Closes the rear of a 42 mm square motor over its driver board and carries off the driver chip's heat, in rooms up to 40 °C; 1,000 a year.
- Datum: centre of the motor's rear face, depths counted backwards.
- Board from 3.2 to 4.8 mm deep, on four posts 6.2 mm across at (±14.6, ±8), which also centre the cover. It is a cross 34.6 mm over its arms, which are 21.4 mm wide, with a tongue 18.4 mm wide to y = −19.25. Screw heads stand 2 mm out behind it, and the motor's socket and plug 3.5 mm, over x = 2.8 to 9.7 and y = 10 to 16.8.
- The chip's heat comes out on the board's far side at (0, 7), into a soft pad 5 x 5 x 1.5 mm that wants 0.4 mm of squeeze.
- Supply socket 17.9 x 4.5 mm at (0, −17); its plug reaches a depth of 12.8 mm and is pulled by hand.
- Two M3 screws at (15.5, 15.5) and (−15.5, −15.5), heads 5.6 x 2.4 mm, bear at a depth of 6.5 mm and hold the whole motor.

Heat decides the material: a moulded lid would insulate the chip, so the cover is 6061, milled with its fins in two set-ups and anodised black.

The rim is a 42 mm square, 6.5 mm deep, which is where the two screws bear. Behind it stands a heat sink 38 mm wide with ten fins, each 1.1 mm thick and 4.7 mm high, with 3 mm gaps that an ordinary end mill can cut. Two corners of the sink are cut back to a 3.2 mm radius round the screw heads.

Inside, the cavity follows the board's cross with 0.5 mm of air and leaves solid corners for the screws. The 3.2 mm corners of its side arms pass round the posts with 0.1 mm of air, which centres the cover. It is 8.6 mm deep, so 3.8 mm remain behind the board for the motor's plug. Only under the chip does a 7.5 mm pedestal rise, to 1.1 mm from the board, which squeezes the 1.5 mm pad by 0.4 mm.

The port, 19.4 x 5.5 mm, cuts through the fins. Their tips lie 14.5 mm deep, beyond the plug's back, and shield it from knocks on three sides.

The part in FreeCAD (millimetres):

```python
"""Driver cover. The rim that meets the motor lies on z = 0."""

import math

import FreeCAD as App
import Part
from FreeCAD import Vector

LEAD_IN = 0.3
EDGE_BREAK = 0.2
FRAME, FRAME_CORNER, BOLT_PITCH, BOLT_HOLE = 42, 4, 31, 3.4
COVER_BOLTS = [(s * BOLT_PITCH / 2, s * BOLT_PITCH / 2) for s in (-1, 1)]
COVER_H, SINK_D, SINK_BASE_H, FIN_H, FINS, FIN_T, FIN_GAP = 6.5, 37.5, 3.3, 4.7, 10, 1.1, 3
FIN_PITCH, SINK_W = FIN_T + FIN_GAP, FINS * FIN_T + (FINS - 1) * FIN_GAP
COVER_DEPTH = COVER_H + SINK_BASE_H + FIN_H
NOTCH_R = 3.2  # round the heads of the two cover screws
PORT_W, PORT_D, PORT_Y, PORT_R = 5 * FIN_PITCH - FIN_T, 5.5, -17, 1.6
CAVITY_W, CAVITY_ARM, CAVITY_R, CAVITY_H = 35.6, 22.4, 3.2, 8.6
PAD_T = 1.5
PAD_SQUEEZE = 0.4
PEDESTAL_D = 7.5
DRIVER_Y = 7
BOARD_T = 1.6
POST_H = 3.2
PEDESTAL_DROP = POST_H + BOARD_T + PAD_T - PAD_SQUEEZE


def rounded_outline(corners):
    """A face on z = 0 with square corners, each given as (x, y, radius)."""
    points = [Vector(x, y, 0) for x, y, _ in corners]
    arcs = []
    for i, (_, _, r) in enumerate(corners):
        corner = points[i]
        back = (points[i - 1] - corner).normalize()
        ahead = (points[(i + 1) % len(points)] - corner).normalize()
        middle = corner + (back + ahead) * (r * (1 - math.sqrt(0.5)))
        arcs.append((corner + back * r, middle, corner + ahead * r))
    edges = []
    for i, (start, middle, end) in enumerate(arcs):
        edges.append(Part.Arc(start, middle, end).toShape())
        edges.append(Part.LineSegment(end, arcs[(i + 1) % len(arcs)][0]).toShape())
    return Part.Face(Part.Wire(edges))


def rounded_rectangle(x, y, width, depth, r):
    """A rounded rectangle centred on (x, y)."""
    w, d = width / 2, depth / 2
    return rounded_outline([(x - w, y - d, r), (x + w, y - d, r),
                            (x + w, y + d, r), (x - w, y + d, r)])


def cavity_outline(inset=0):
    """The cross-shaped room in the driver cover; inset, it is the outline of the board."""
    reach, arm = CAVITY_W / 2 - inset, CAVITY_ARM / 2 - inset
    port, front = PORT_W / 2 - inset, PORT_Y - PORT_D / 2 + inset
    outer, inner = CAVITY_R - inset, CAVITY_R + inset
    half = [(port, front, PORT_R - inset), (port, -arm, inner), (reach, -arm, outer),
            (reach, arm, outer), (arm, arm, inner), (arm, reach, outer)]
    corners = half + [(-x, y, r) for x, y, r in reversed(half)]
    return rounded_outline(corners)


def screw_notches():
    """The two corners of the heat sink that make room for the cover screws."""
    side = FRAME / 2
    middle = BOLT_PITCH / 2 - NOTCH_R + side / 2
    return [rounded_rectangle(m, m, side, side, NOTCH_R) for m in (-middle, middle)]


cover = Part.makeBox(FRAME, FRAME, COVER_H, Vector(-FRAME / 2, -FRAME / 2, -COVER_H))
cover = cover.makeChamfer(
    FRAME_CORNER, [e for e in cover.Edges if abs(e.CenterOfMass.z + COVER_H / 2) < 0.01])
cover = cover.makeChamfer(EDGE_BREAK, [e for e in cover.Edges if e.CenterOfMass.z > -0.01])

# Heat sink
root, tip = -COVER_H - SINK_BASE_H, -COVER_DEPTH
comb = [(-SINK_W / 2, -COVER_H)]
for i in range(FINS):
    left = -SINK_W / 2 + i * FIN_PITCH
    right = left + FIN_T
    comb += [(left, root), (left, tip + EDGE_BREAK), (left + EDGE_BREAK, tip),
             (right - EDGE_BREAK, tip), (right, tip + EDGE_BREAK), (right, root)]
comb.append((SINK_W / 2, -COVER_H))
comb.append(comb[0])
profile = Part.makePolygon([Vector(x, -SINK_D / 2, z) for x, z in comb])
sink = Part.Face(profile).extrude(Vector(0, SINK_D, 0))
for notch in screw_notches():
    notch.translate(Vector(0, 0, -COVER_H))
    sink = sink.cut(notch.extrude(Vector(0, 0, -COVER_DEPTH)))
cover = cover.fuse(sink).removeSplitter()

# Room for the board, with a pedestal under the driver chip
cover = cover.cut(cavity_outline().extrude(Vector(0, 0, -CAVITY_H))).removeSplitter()
rim = max(cover.Faces, key=lambda f: f.CenterOfMass.z)
mouth = min(rim.Wires, key=lambda w: w.BoundBox.DiagonalLength)
cover = cover.makeChamfer(LEAD_IN, mouth.Edges)
pedestal = Part.makeCylinder(
    PEDESTAL_D / 2, CAVITY_H - PEDESTAL_DROP, Vector(0, DRIVER_Y, -CAVITY_H))
cover = cover.fuse(pedestal).removeSplitter()

# Port for the plug
port = rounded_rectangle(0, PORT_Y, PORT_W, PORT_D, PORT_R)
cover = cover.cut(port.extrude(Vector(0, 0, -COVER_DEPTH)))
for x, y in COVER_BOLTS:
    cover = cover.cut(Part.makeCylinder(BOLT_HOLE / 2, COVER_DEPTH, Vector(x, y, -COVER_DEPTH)))

result = cover.removeSplitter()
Part.show(result)
```
